A pool cleaner draws all its power from this rotor, which runs at about 400 rpm, loose on a fixed 6.35 mm steel rod, in sandy water that carries stones up to 10 mm. From mid-width on the rod's axis, the well's side walls stand at 29 mm with 16.8 mm holes for the rotor's necks, its curved wall is 43 mm from the axis, and a jet 35 mm wide rises at 3.6 m/s, 23 mm ahead; at the right-hand end, looking ahead, a 24-tooth gear of module 1.25, 33 to 41 mm out and 21.6 mm from the axis, has to be driven, and at the other a separate end disc, with its face at 24 mm, plugs in by a spigot 21.1 mm across and 5 mm long with two dogs 3.8 mm wide and 2.8 mm long. The stalled torque is 0.14 N m; one rotor goes into each of 20,000 cleaners a year.

Stones decide the vanes: they end at a radius of 29 mm, which leaves more than 13 mm to the curved wall. There are six, hollow toward the rising water, and draft thins them from 2.8 mm at the disc to 1.8 mm at the open end. The stalled jet pushes with 0.14 N m / 0.023 m = 6 N, 10 mm from the root; over the jet's 35 mm that is only about 3 MPa, even at 1.8 mm.

Acetal runs on wet steel without grease. The piece is injection moulded with one disc, its neck and a ten-tooth pinion, and stays open at the other end. So the core can draw hub and vanes along the axis, and the separate disc closes them afterwards. Two notches in the hub's end, 4 mm wide, take the dogs, so the torque doesn't depend on the press fit.

The bore is 6.55 mm and touches the rod only under the pinion; further in it is wider. The disc is 72 mm across, which leaves 7 mm to the curved wall.

The model, in build123d:

```python
"""Turbine rotor."""

import math
from functools import cache
from build123d import *

DRAFT = 0.6
SLOPE = math.tan(math.radians(DRAFT))
GAP = 0.2  # play of the bore on the rod, on the diameter
MODULE, PRESSURE, BACKLASH, FACE = 1.25, 20, 0.25, 8
PINION_Z, PINION_SHIFT, PINION_TIP = 10, 0.4, 0.85
TRAIN_X = 33  # where the pinion and the gear that it drives begin, from mid-width
ROD_D = 6.35
BORE_R = (ROD_D + GAP) / 2
ROTOR_R, ROTOR_X, DISC_T = 36, 27.5, 3.5
DISC_X = ROTOR_X - DISC_T
ROTOR_HUB_R, HUB_BORE, NECK_R = 13, 10.5, 8
VANES, VANE_T, VANE_R = 6, 2.8, 29
DOG_W = 4
DOG_H = 3


def path(corners, inset=0.0, closed=True):
    """Edges through corners (u, v) or (u, v, radius), moved to their left by inset."""
    points, count, runs = [Vector(c[0], c[1]) for c in corners], len(corners), []
    for k, point in enumerate(points):
        a, b = (point - points[k - 1]).normalized(), (points[(k + 1) % count] - point).normalized()
        if not closed:
            a, b = (b if k == 0 else a), (a if k == count - 1 else b)
        turn = math.atan2(a.cross(b).Z, a.dot(b))
        point += Vector(-a.Y - b.Y, a.X + b.X) * (inset / (1 + a.dot(b)))
        radius = corners[k][2] - math.copysign(1, turn) * inset if len(corners[k]) > 2 else 0
        if radius < 0.1:
            runs.append([point])
            continue
        reach, rise = radius * math.tan(abs(turn) / 2), radius * (1 / math.cos(turn / 2) - 1)
        runs.append([point - a * reach, point + (b - a).normalized() * rise, point + b * reach])
    edges = []
    for k, run in enumerate(runs):
        if len(run) == 3:
            edges.append(Edge.make_three_point_arc(*run))
        if closed or k < count - 1:
            edges.append(Edge.make_line(run[-1], runs[(k + 1) % count][0]))
    return edges


def face_up(face):
    return face if face.normal_at().Z > 0 else -face


def outline(corners, inset=0.0):
    """A sketch with rounded corners. They run anticlockwise where it has an inset."""
    return face_up(Face(Wire(path(corners, inset))))


def half_section(corners):
    """A sketch (radius, z) to revolve about z."""
    return Plane.XZ * outline(corners)


def box_corners(x0, x1, y0, y1, *radius):
    return [(x0, y0, *radius), (x1, y0, *radius), (x1, y1, *radius), (x0, y1, *radius)]


def polar(radius, degrees):
    return (radius * math.cos(math.radians(degrees)), radius * math.sin(math.radians(degrees)))


def gear(teeth, shift=0.0, tip=1.0, root=1.25, thin=BACKLASH / 2, phase=0.0, blend=0.0):
    """Involute teeth, with roots of radius blend; with phase 0 a tooth points along x, with 0.5 a gap."""
    pitch_r, alpha = MODULE * teeth / 2, math.radians(PRESSURE)
    base_r, tip_r, root_r = pitch_r * math.cos(alpha), pitch_r + MODULE * (shift + tip), pitch_r + MODULE * (shift - root)
    width = MODULE * (math.pi / 2 + 2 * shift * math.tan(alpha)) - thin

    def half(radius):
        roll = math.acos(min(base_r / radius, 1))
        return math.degrees(width / 2 / pitch_r + math.tan(alpha) - alpha - math.tan(roll) + roll)

    foot_r = base_r if base_r > root_r + 0.3 else root_r
    flank, step, edges = (foot_r, (foot_r + tip_r) / 2, tip_r), 360 / teeth, []
    for k in range(teeth):
        mid = step * (k + phase)
        up = [polar(r, mid - half(r)) for r in flank]
        down = [polar(r, mid + half(r)) for r in reversed(flank)]
        gap = [down[-1], polar(root_r, mid + half(root_r)), polar(root_r, mid + step - half(root_r)), polar(foot_r, mid + step - half(foot_r))]
        gap = gap if foot_r > root_r else gap[1:3]
        edges += [Edge.make_three_point_arc(*up), Edge.make_line(up[-1], down[0]), Edge.make_three_point_arc(*down)]
        edges += [Edge.make_line(a, b) for a, b in zip(gap, gap[1:])]
    face = Face(Wire(edges))
    return face.fillet_2d(blend, [v for v in face.vertices() if Vector(v).length < root_r + 0.01]) if blend else face


def pinion(z, root=1.25, blend=0.0):
    return Plane.XY.offset(z) * gear(PINION_Z, PINION_SHIFT, PINION_TIP, root, blend=blend)


def running_bore(radius, z0, z1):
    """A bore with lead-ins, drafted from its waist toward both ends."""
    mouth = radius + (z1 - z0) / 2 * SLOPE
    return half_section([(0, z0), (mouth + 0.3, z0), (mouth, z0 + 0.3), (radius, (z0 + z1) / 2), (mouth, z1 - 0.3), (mouth + 0.3, z1), (0, z1)])


def drafted(corners, z0, z1, inset=0.0, draft=DRAFT):
    """An upright prism that has these corners at z0 and narrows toward z1; a negative draft widens it."""
    lean = abs(z1 - z0) * math.tan(math.radians(draft))
    wide, narrow = (z0, z1) if draft > 0 else (z1, z0)
    face = Plane.XY.offset(wide) * outline(corners, inset + min(lean, 0))
    return Solid.extrude_taper(face if narrow > wide else -face, (0, 0, narrow - wide), abs(draft))


def turbine_end():
    """Disc, neck and pinion of one end of the turbine, along z from its middle."""
    with BuildPart() as end:
        revolve(half_section([(0, DISC_X), (ROTOR_R, DISC_X), (ROTOR_R - 0.1, ROTOR_X, 1.2), (NECK_R + 0.1, ROTOR_X, 0.5), (NECK_R, TRAIN_X), (0, TRAIN_X)]), Axis.Z)
        extrude(pinion(TRAIN_X), FACE)
        revolve(half_section([(0, DISC_X), (5.1, DISC_X), (4.9, TRAIN_X - 2.5), (BORE_R + 0.4, TRAIN_X - 1), (0, TRAIN_X - 1)]), Axis.Z, mode=Mode.SUBTRACT)
        revolve(running_bore(BORE_R, TRAIN_X - 1, TRAIN_X + FACE), Axis.Z, mode=Mode.SUBTRACT)
    return end.part


@cache
def make_turbine_rotor():
    """Hub and low fixed vanes, hollow toward the rising water; two notches in the hub drive the disc."""
    with BuildSketch(Plane.XY.offset(DISC_X)) as vane:
        SlotArc(Edge.make_three_point_arc((ROTOR_HUB_R - 0.6, 0), (20.5, 1.4), polar(VANE_R - VANE_T / 2, -10)), VANE_T)
    with BuildPart() as rotor:
        add(turbine_end())
        revolve(half_section([(HUB_BORE, -DISC_X), (ROTOR_HUB_R - 0.5, -DISC_X), (ROTOR_HUB_R, DISC_X), (HUB_BORE - 0.5, DISC_X)]), Axis.Z)
        blade = extrude(vane.sketch, -2 * DISC_X, taper=DRAFT, mode=Mode.PRIVATE)
        with PolarLocations(0, VANES):
            add(blade)
        add(drafted(box_corners(-DOG_W / 2, DOG_W / 2, -ROTOR_HUB_R, ROTOR_HUB_R), -DISC_X, DOG_H - DISC_X, draft=5), mode=Mode.SUBTRACT)
    return rotor.part


result = make_turbine_rotor()
```
